This contact joins one stranded wire to a spring in an RJ45 jack. It's pushed into a polycarbonate plug body and must pierce the wire's insulation on the way, with no stripping.

Measure from the floor of the body's groove, at the centre of the slot in it. The groove is 0.56 mm wide, and its flat floor runs 1.55 mm each way from that centre. The slot is 0.40 wide and 1.36 long. The wire, 0.95 across with seven 0.2 mm strands, lies along the groove's direction in a 1.06 mm passage centred 2.18 below the floor. The jack's spring wipes along the contact's outer edge, which must stand 0.32 above the floor.

Before the wire arrives, the contact must stay in the body by itself, clear of the passage. Afterwards it must not back out. It carries 0.3 A and sees 2,500 matings. We use 16 million a year.

A flat blade suits both a 0.40 mm slot and 16 million a year: a progressive die stamps it from 0.38 mm phosphor bronze. Nickel and gold go on after stamping, because the spring wipes a cut edge.

The head is 2.8 mm long and 0.32 deep. It lands on the groove's floor, so the stamping sets the contact height, not the press. Its outer corners are rounded to 0.25 mm for the spring.

The 1.3 mm shank has two pairs of barbs, 1.66 mm across, which bite 0.15 mm into each end of the slot. They slope toward the wire and are steep toward the head, so they go in and don't come out. The pairs are 0.95 mm apart. Held by the lower pair alone, the blade's tips stop just short of the passage.

Two tines reach 0.4 mm past the wire's centre, still 0.13 mm short of the passage's far wall. Their last 0.5 mm is coined down to a 0.06 mm edge, which parts the strands.

The part in OpenSCAD (millimetres):

```openscad
/*
Short blade. Its contact edge is on y = 0, 0.32 outside the groove's floor, and y runs toward the wire; z is its thickness.

ROW_Z, GROOVE_Z, CRIMP_HEIGHT and pin_place are in the plug body's own frame, where z = 0 is the latch side, opposite the contacts.
*/

$fn = 96;

PITCH = 1.02;
CRIMP_HEIGHT = 6.02;
ROW_Z = -3;
STAGGER = 1.05;
GROOVE_Z = -5.7;
BLADE_T = 0.38;
HEAD_L = 2.8;
HEAD_R = 0.25;
// the lower pair holds a preloaded blade clear of its passage
BARB = 0.18;
BARB_H = 0.55;
BARB_PITCH = 0.95;
// coined to an edge that parts the strands
TINE_H = 0.75;
TINE_PITCH = 0.9;
TINE_PAST = 0.4;
COIN_L = 0.5;
EDGE_T = 0.06;
SHANK_L = 1.3;  // short, so that the webs between the slots fill
eps = 0.01;

// x and z of a wire's passage: odd pins in the row near the contacts, even pins in the far one.
function pin_place(pin) = [(pin - 4.5) * PITCH, ROW_Z + STAGGER / 2 * pow(-1, pin)];

function tine_tip(pin) = CRIMP_HEIGHT + pin_place(pin)[1] + TINE_PAST;

// x, y and radius round a blade: the contact edge on y = 0, head, two pairs of barbs, and two pointed tines.
function blade_corners(pin) =
    let (
        head = CRIMP_HEIGHT + GROOVE_Z,
        side = SHANK_L / 2,
        tip = tine_tip(pin),
        barbs = [
            for (y = [head + 0.32, head + 0.32 + BARB_PITCH])
                each [[side, y, 0], [side + BARB, y + 0.03, 0], [side + BARB, y + 0.23, 0], [side, y + BARB_H, 0]]
        ],
        half = [
            [HEAD_L / 2, 0, HEAD_R],
            [HEAD_L / 2, head, 0],
            [side, head, 0],
            each barbs,
            [side, tip - TINE_H, 0],
            [TINE_PITCH / 2, tip, 0]
        ]
    )
    [
        each half,
        [0, tip - TINE_H - 0.2, 0.16],
        for (i = [len(half) - 1 : -1 : 0]) [-half[i][0], half[i][1], half[i][2]]
    ];

function unit(v) = v / norm(v);

// Points of an arc of radius r that rounds corner p between its neighbours a and b.
function corner_arc(a, p, b, r) =
    let (
        u = unit(a - p),
        v = unit(b - p),
        half_angle = acos(u * v) / 2,
        inward = unit(u + v),
        centre = p + inward * r / sin(half_angle),
        middle = atan2(-inward[1], -inward[0]),
        sweep = sign(cross(v, u)) * (180 - 2 * half_angle),
        steps = ceil(abs(sweep) * $fn / 360)
    )
    [
        for (i = [0 : steps])
            let (t = middle + sweep * (i / steps - 0.5))
            centre + r * [cos(t), sin(t)]
    ];

// Outline through corners of [x, y, radius].
function rounded(corners) =
    let (
        n = len(corners),
        points = [for (c = corners) [c[0], c[1]]]
    )
    [
        for (i = [0 : n - 1])
            each corners[i][2] > 0
                ? corner_arc(points[(i + n - 1) % n], points[i], points[(i + 1) % n], corners[i][2])
                : [points[i]]
    ];

pin = 1;

tip = tine_tip(pin);
corners = blade_corners(pin);

module blade() {
    linear_extrude(BLADE_T)
        polygon(rounded(corners));
}

module coin() {
    slope = (BLADE_T - EDGE_T) / 2 / COIN_L;
    rotate([90, 0, 90])
        linear_extrude(2 * HEAD_L, center = true)
            polygon([
                [eps, EDGE_T / 2 - eps * slope],
                [eps, BLADE_T / 2 + eps],
                [-COIN_L - eps / slope, BLADE_T / 2 + eps]
            ]);
}

difference() {
    blade();
    translate([0, tip, BLADE_T / 2]) {
        coin();
        mirror([0, 0, 1]) coin();
    }
}
```
